- Ties together the two hanging lugs under a grab's coupler adapter, so that they don't rack sideways.
- Datum: underside of the base plate, on the middle between the lugs.
- Lugs: 25 mm plates, inner faces 242.6 mm apart, welded to the base.
- The pin that carries the grab lies 340 mm below the datum and 93 mm in front of this part. A 130 mm boss surrounds it.
- Load: 10 kN sideways at the pin.
- Fillet welds run along the corners between lugs and base. Rain and sand fall into the space between the lugs and must get out.
- Needed: 40 a year.

A plate across the gap turns the sideways load into shear, which even thin steel carries easily: 10 kN over its narrowest 133 × 9.5 mm is 8 MPa. So 9.5 mm S355 is enough, cut flat and welded to both lugs and the base.

The plate fills the width between the lugs and reaches 230 mm down. Its lower edge then lies 110 mm above the pin's axis and stays clear of the boss.

Both upper corners are cut off by 55 mm. Without that, the plate would foul the welds between lugs and base, and would close two pockets that hold wet sand. The cuts leave 133 mm of edge to weld to the base. The lower corners stay square.

CAD program (OpenSCAD, mm):

```openscad
// Adapter web, drawn flat: Y points up to the base, and the origin is the plate's middle, 115 below the underside of the base.

$fn = 96;

T10 = 9.53;
T25 = 25.4;
EDGE_BREAK = 0.3; // cut edges are dressed with a hand grinder or scraper before painting
ADAPTER_LUG_X = 134;
WEB_H = 230;
WEB_SNIPE = 55; // the web's corners at the base are cut off: they clear the lugs' welds, and let rain and spoil out

function both_sides(half) =
    concat(half, [for (i = [len(half) - 1 : -1 : 0]) [-half[i][0], half[i][1]]]);

// A convex plate, centred on z = 0, with the edges of both faces chamfered.
module broken_edge_plate(corners, thickness) {
    hull() {
        linear_extrude(height = thickness - 2 * EDGE_BREAK, center = true)
            polygon(corners);
        linear_extrude(height = thickness, center = true)
            offset(delta = -EDGE_BREAK)
                polygon(corners);
    }
}

x = ADAPTER_LUG_X - T25 / 2;
y = WEB_H / 2;

broken_edge_plate(both_sides([[x, -y], [x, y - WEB_SNIPE], [x - WEB_SNIPE, y]]), T10);
```
